- Carries the friction lining of a holding brake and passes 8 N m to the shaft.
- The shaft has a spline of module 1.25 with 28 teeth, 37.5 mm over the tips. The disc must slide on it by 0.1 mm each time the brake opens, and turns with it at up to 5,000 rpm.
- The lining is a phenolic ring from 56 to 78 mm diameter, 4.8 mm thick over all. It is hot-pressed onto the disc and must not come loose or turn on it.
- A magnet works close by; it should not attract the disc.
- Surroundings: dry, lining dust, occasional condensation after standing.
- 3,000 a year.

A thin plate is enough, because the lining gives the thickness. I take 2 mm of stainless 304: it hardly responds to the magnet, and it does not rust onto the spline when the brake stands. The ring is laser-cut and its spline broached.

- The spline has 0.12 mm of play so that the disc slides. At a radius of 17.5 mm, 8 N m makes 460 N, which 28 teeth of 2 x 2.25 mm bear at about 4 MPa.
- The outside is 74 mm, so the lining wraps 2 mm round the rim and lies 1.4 mm thick on each face.
- Eight 4 mm holes on a 65 mm circle let the compound flow through. The two faces are then joined, and the plugs key the lining against turning, so no glue is needed.

The part in build123d (millimetres):

```python
"""Brake disc."""

from math import acos, atan, cos, degrees, pi, radians, sin, tan
from build123d import *

DISC_D, DISC_T, DISC_HOLE, DISC_HOLES, DISC_PCD = 74, 2, 4, 8, 65
SPLINE_MODULE = 1.25
SPLINE_TEETH = 28
SPLINE_PLAY = 0.12
SPLINE_D = SPLINE_MODULE * (SPLINE_TEETH + 2)


def polar(radius, angle):
    return radius * cos(radians(angle)), radius * sin(radians(angle))


def tooth_flank(module, teeth, shift, helix, backlash, root, tip):
    """(radius, half angle of the tooth) at the root, along the involute, and at the tip."""
    pitch = module * teeth / 2 / cos(radians(helix))
    pressure = atan(tan(radians(20)) / cos(radians(helix)))
    base = pitch * cos(pressure)
    half = (pi / 2 + 2 * shift * tan(radians(20)) - backlash / module) / teeth + tan(pressure) - pressure
    rolls = [(r, acos(min(base / r, 1))) for r in (root, (root + tip) / 2, tip)]
    return [(r, degrees(half - tan(roll) + roll)) for r, roll in rolls]


def toothed(teeth, flank):
    """A wheel's section with a gap on +x."""
    step, (root, foot), (tip, _) = 360 / teeth, flank[0], flank[-1]
    with BuildSketch() as sketch:
        with BuildLine():
            for middle in ((k + 0.5) * step for k in range(teeth)):
                rising, falling = [polar(r, middle - a) for r, a in flank], [polar(r, middle + a) for r, a in flank[::-1]]
                ThreePointArc(*rising)
                ThreePointArc(rising[-1], polar(tip, middle), falling[0])
                ThreePointArc(*falling)
                ThreePointArc(falling[-1], polar(root, middle + step / 2), polar(root, middle + step - foot))
        make_face()
    return sketch.sketch


DISC_FLANK = tooth_flank(SPLINE_MODULE, SPLINE_TEETH, 0, 0, -SPLINE_PLAY, SPLINE_D / 2 - 1.8 * SPLINE_MODULE, SPLINE_D / 2 + 0.3)


def disc_blank(bore):
    with BuildSketch() as sketch:
        Circle(DISC_D / 2)
        Circle(bore / 2, mode=Mode.SUBTRACT)
        with PolarLocations(DISC_PCD / 2, DISC_HOLES):
            Circle(DISC_HOLE / 2, mode=Mode.SUBTRACT)
    return sketch.sketch


DISC_PILOT = 2 * DISC_FLANK[0][0] - 0.6  # the bore before it is broached

with BuildPart() as disc:
    with BuildSketch():
        add(disc_blank(DISC_PILOT))
        add(toothed(SPLINE_TEETH, DISC_FLANK), mode=Mode.SUBTRACT)
    extrude(amount=DISC_T)

result = disc.part
```
